A tilting camera head sits in the rounded nose of a robot's 180 mm wide hull, and this cover encloses it. Take the head's tilt axis and the hull's middle plane as datum, with x to the left. The outside is 62 mm across, flush with deck and belly, which begin 17 mm behind the axis. The lens looks out at x = -6, and lamps 28 mm to each side; all three swing 80 degrees up and down behind a clear pane 89 mm wide. The hull offers metal lands at 28.45 mm radius, and a sponge gasket that stands at 29.2 mm before it is squeezed. Its M3 threads lie at x = ±85, straight ahead and 73 degrees above and below, and 12.5 mm behind the axis, top and bottom, at x = -41.5, -18, 6 and 29.5. An 8 mm microphone faces forward at x = 74. It must keep out water jets; 100 a year.

The shape is a half round with two straight legs, so it can be cut flat, windows included, and rolled. I use 2.5 mm 5052-H32, which takes the 28.5 mm inside radius easily. An M3 countersink goes 1.7 mm deep and still leaves 0.8 mm under the head.

Three separate windows, 18, 23 and 18 mm wide, leave 7.5 mm bridges between lens and lamps. The bridges stiffen the front and give the pane a surface to seal on. The windows run on to 4 mm behind the axis, so the view stays open at 80 degrees.

The gasket stands 0.7 mm proud of the shell's inside. A 1.2 mm bevel along the inner edges of both legs lets the shell slide over it without pushing it back. The outer end edges are rounded by 1 mm.

The model, in FreeCAD:

```python
"""Drum shell."""

import math

import FreeCAD as App
import Part
from FreeCAD import Vector

HULL_W = 180
HULL_H = 62
SIDE, BELLY = HULL_W / 2, -HULL_H / 2
SKIN = 2.5  # deck, drum shell, floor, hatch and thinned walls
RIM_Z = HULL_H / 2 - SKIN
DRUM_Y, SEAM_Y = -126, -109  # the drum's axis; where its shell meets deck and belly
CSK_D, M3_CLEAR = 6.72, 3.4  # ISO 10642 M3
CAMERA_X = -6
WINDOWS = [(CAMERA_X - 28, 18), (CAMERA_X, 23), (CAMERA_X + 28, 18)]  # middle, width
WINDOW_BACK, WINDOW_R = 4, 2
SHELL_LEG, SHELL_BEVEL, SHELL_BEVEL_ANGLE = SEAM_Y - DRUM_Y - 0.3, 1.2, 30  # the bevel leads the shell over its gasket
SHELL_EDGE_R = 1
CHEEK_SCREW_X, CHEEK_SCREW_ANGLES = 85, (73, 0, -73)
SHELL_SCREW_XS, SHELL_SCREW_Y = [CAMERA_X + x for x in (-35.5, -12, 12, 35.5)], -113.5
MIC_X, MIC_D = 74, 8


def polar(r, angle):
    return r * math.cos(math.radians(angle)), r * math.sin(math.radians(angle))


def facing(point, way):
    """A place at point whose z axis runs along way."""
    return App.Placement(point, App.Rotation(Vector(0, 0, 1), way))


def cheek_places(radius):
    """The radial screws round both ends of the drum, about its axis."""
    ways = [Vector(0, *polar(1, 180 - angle)) for angle in CHEEK_SCREW_ANGLES]
    return [facing(Vector(s * CHEEK_SCREW_X, 0, 0) + way * radius, way) for s in (1, -1) for way in ways]


def shell_places(height):
    """The screws along the drum's upper and lower edge, about its axis."""
    return [facing(Vector(x, SHELL_SCREW_Y - DRUM_Y, s * height), Vector(0, 0, s)) for s in (1, -1) for x in SHELL_SCREW_XS]


def u_section(inner, outer, back):
    """A half ring toward -y with straight legs to y = back, on the YZ plane."""
    outer_arc = Part.Arc(Vector(0, 0, outer), Vector(0, -outer, 0), Vector(0, 0, -outer)).toShape()
    lower_leg = Part.makePolygon(
        [Vector(0, 0, -outer), Vector(0, back, -outer), Vector(0, back, -inner), Vector(0, 0, -inner)]
    )
    inner_arc = Part.Arc(Vector(0, 0, -inner), Vector(0, -inner, 0), Vector(0, 0, inner)).toShape()
    upper_leg = Part.makePolygon(
        [Vector(0, 0, inner), Vector(0, back, inner), Vector(0, back, outer), Vector(0, 0, outer)]
    )
    return Part.Face(Part.Wire([outer_arc] + lower_leg.Edges + [inner_arc] + upper_leg.Edges))


def countersunk_screw():
    """A countersunk through hole down from the origin, its cone run out 1 mm above the surface."""
    sink = CSK_D / 2 + 1
    hole = Part.makeCylinder(M3_CLEAR / 2, 2 * SKIN, Vector(0, 0, 0), Vector(0, 0, -1))
    return hole.fuse(Part.makeCone(sink, 0, sink, Vector(0, 0, 1), Vector(0, 0, -1)))


section = u_section(RIM_Z, HULL_H / 2, SHELL_LEG)
shell = section.translated(Vector(-SIDE, 0, 0)).extrude(Vector(HULL_W, 0, 0))
ends = [edge for edge in shell.Edges if abs(abs(edge.CenterOfMass.x) - SIDE) < 0.01]
shell = shell.makeFillet(
    SHELL_EDGE_R, [edge for edge in ends if all(abs(abs(v.Z) - HULL_H / 2) < 0.01 for v in edge.Vertexes)]
)

# lead-in
start, lip = SHELL_LEG - SHELL_BEVEL / math.tan(math.radians(SHELL_BEVEL_ANGLE)), RIM_Z + SHELL_BEVEL
lead_in = Part.makePolygon([
    Vector(-SIDE, start, -RIM_Z),
    Vector(-SIDE, SHELL_LEG, -lip),
    Vector(-SIDE, SHELL_LEG, lip),
    Vector(-SIDE, start, RIM_Z),
    Vector(-SIDE, start, -RIM_Z),
])
shell = shell.cut(Part.Face(lead_in).extrude(Vector(HULL_W, 0, 0)))

for x, width in WINDOWS:
    window = Part.makeBox(width, HULL_H, 2 * HULL_H, Vector(x - width / 2, WINDOW_BACK - HULL_H, -HULL_H))
    corners = [edge for edge in window.Edges if abs(edge.Length - 2 * HULL_H) < 0.01]
    shell = shell.cut(window.makeFillet(WINDOW_R, corners))

screw = countersunk_screw()
for place in cheek_places(HULL_H / 2) + shell_places(HULL_H / 2):
    shell = shell.cut(screw.transformed(place.toMatrix()))

shell = shell.cut(Part.makeCylinder(MIC_D / 2, 4 * SKIN, Vector(MIC_X, BELLY - 2 * SKIN, 0), Vector(0, 1, 0)))

result = shell
Part.show(result)
```
